At the top of a robot's lifting mast, a screw-driven push tube has to lift the square mast tube and the cap on it. Design the piece that joins the three. Datum: the mast's axis and the mast tube's top edge.

- Mast tube: 130.2 mm square inside. Each wall has two countersunk M5 holes, 17 mm either side of centre and 7.9 mm down.
- On the +x side a 3 mm sheet-metal cable riser stands between this piece and the wall. It is screwed on first, by two M3 screws 7.5 mm either side of centre.
- Push tube: ends 15.9 mm down, four M4 threads on a 43 mm circle, the first toward +x; air must get in and out of it
- Cap: lies on the tube's edge, with four M6 screws at (±35, ±35)
- Two 8 mm cables pass upward inside the tube, already in place when it is slid on
- Lift force 1,200 N, peak 2,400 N
- 50 a year

The piece is a 15.9 mm plate of 6061 that fills the height between push tube and cap. It is milled from stock plate of that thickness, whose faces need no cut. It has features on top and on its edges, so it is clamped once flat and once for each of the four edges.

It fits the mast tube with 0.25 mm a side. On the +x side it is 3 mm shorter, for the riser. The four corners are cut off by 36 mm, which leaves about 25 mm of room in each. The cables stand up through there while the tube comes down over them.

The push tube's M4 screws go in from above. Their heads are sunk 6 mm, so the cap lies flat. The cap's four M6 threads run right through the plate. The edges carry eight M5 threads for the tube and two M3 for the riser. Shared among eight, the peak is 2,400 / 8 = 300 N of shear on each M5 screw.

A 16 mm hole in the middle lets the push tube breathe. The cap lies flat on it and alone would shut it, so a groove 6 mm wide and 3 mm deep in the plate's top leads from this hole to a cut corner on the -x side, away from the riser. It runs at 30° to the x axis, so that it passes between the M4 and M6 screws. The plate is anodised.

The model, in CadQuery:

```python
"""Mast plug. Heights count from the floor; the mast tube's top edge is at z = 1455."""

import cadquery as cq

T30 = 3.04
T159 = 15.88
PITCH = {3: 0.5, 4: 0.7, 5: 0.8, 6: 1, 8: 1.25, 10: 1.5}
CLEAR = {3: 3.4, 4: 4.5, 5: 5.5, 6: 6.6, 8: 9}
COUNTERBORE = {3: 6.5, 4: 8, 5: 10, 6: 11, 8: 15}
TUBE = 69.85
TUBE_WALL = 4.76
CAP_Z = 1455
PLUG_Z = CAP_Z - T159
CAP_SCREWS = [(x, y) for x in (-35, 35) for y in (-35, 35)]
PLUG_HALF, PLUG_CUT, PLUG_HOLE = TUBE - TUBE_WALL - 0.25, 36, 17  # the cables stand up through the cut corners while the tube goes on
RISER_HOLE = 7.5
RISER_X = PLUG_HALF - T30
PUSH_PCD = 43


def tapped(body, wall, half, m, depth, run_out=3):
    """A pair of blind threads at their major diameter, the core drilled some pitches deeper."""
    points = [(-half, 0), (half, 0)]
    body = body.copyWorkplane(cq.Workplane(wall)).pushPoints(points).circle(m / 2).cutBlind(-depth)
    core = round(m - PITCH[m], 1)
    return body.copyWorkplane(cq.Workplane(wall)).pushPoints(points).circle(core / 2).cutBlind(-(depth + run_out * PITCH[m]))


def octagon(half_x, half_y, cut):
    return [(half_x, cut - half_y), (half_x, half_y - cut), (half_x - cut, half_y), (cut - half_x, half_y), (-half_x, half_y - cut), (-half_x, cut - half_y), (cut - half_x, -half_y), (half_x - cut, -half_y)]


# the walls' x runs level and their y points up
WALLS = [
    cq.Plane(origin=(PLUG_HALF * x, PLUG_HALF * y, PLUG_Z + T159 / 2), xDir=(-y, x, 0), normal=(x, y, 0))
    for x, y in ((1, 0), (0, 1), (-1, 0), (0, -1))
]

part = (
    cq.Workplane("XY", origin=(0, 0, PLUG_Z))
    .polyline([(min(x, RISER_X), y) for x, y in octagon(PLUG_HALF, PLUG_HALF, PLUG_CUT)])
    .close()
    .extrude(T159)
    .edges("|Z")
    .fillet(5)
)

top = cq.Workplane("XY", origin=(0, 0, CAP_Z))
part = part.copyWorkplane(top).polarArray(PUSH_PCD / 2, 0, 360, 4).cboreHole(CLEAR[4], COUNTERBORE[4], 6)
part = part.copyWorkplane(top).pushPoints(CAP_SCREWS).hole(6)
part = part.copyWorkplane(top).hole(16)  # for the push tube's air

# a groove leads the air out under the cap to a cut corner, between the screws
groove = (
    cq.Workplane("XY")
    .box(80, 6, 3, centered=(False, True, False))
    .rotate((0, 0, 0), (0, 0, 1), 150)
    .translate((0, 0, CAP_Z - 3))
)
part = part.cut(groove)

for wall in WALLS:
    part = tapped(part, wall, PLUG_HOLE, 5, 13)
part = tapped(part, WALLS[0], RISER_HOLE, 3, 11)

result = part
```
